A switch shaft turns 60 degrees either way from "off", and a padlockable bar may be pulled out only at "off". This part turns with the shaft and decides that. The shaft is 10 mm in diameter with two flats 8 mm apart, both sizes made 0.05 mm under for play; at "off" the flats face left and right. The bar slides 12 mm parallel to it. Its nose is 3 mm thick, centred 4 mm left of the shaft's axis, and its inner edge is 13 mm below that axis; the bar's body passes 20.5 mm below. Someone may force the handle against the padlock with 18 N m. The space is dry and indoors. Yearly number: 1,500.

A plain disc with one notch does it: at any other angle the nose runs into solid steel. The disc is 38 mm in diameter, which clears the bar's body by 1.5 mm and lets the nose bite 5.6 mm deep. The notch is 4.4 mm wide, 0.7 mm more than the nose on each side, so the bar still enters if the shaft rests a degree or two off.

The flats decide the material. On a 6.35 mm thick disc, 18 N m is a couple of 4.5 kN on an arm of 4 mm, pressing on 3 x 6.35 mm at each flat: 236 MPa on average and about twice that at the edges. Mild steel would yield, so I take quenched and tempered 42CrMo4 plate. At the notch the force is 18 / 0.016 = 1.1 kN; even if the nose enters only 3 mm of the thickness, 5.6 x 3 mm carries it at 67 MPa.

The blank is laser cut, and the hole is drilled and broached to fit the flats closely.

CAD program (OpenSCAD, mm):

```openscad
// Lock disc. Its one notch lets the hasp out at 0 only.

$fn = 96;

HEAVY = 6.35;
SHAFT_D = 10;
SHAFT_FLATS = 8;
HASP_AT = [-4, -27];
HASP_GAUGE = 3.04;
NOSE_Y = -13;
eps = 0.01;

module double_d(d = SHAFT_D, flats = SHAFT_FLATS) {
    intersection() {
        circle(d = d);
        square([flats, d + 2 * eps], center = true);
    }
}

module rounded_rectangle(size, r) {
    offset(r = r)
        square([size[0] - 2 * r, size[1] - 2 * r], center = true);
}

linear_extrude(height = HEAVY)
    difference() {
        circle(r = 19);
        double_d();
        translate([HASP_AT[0], NOSE_Y + 1 - 10 / 2])
            rounded_rectangle([HASP_GAUGE + 1.4, 10], 1);
    }
```
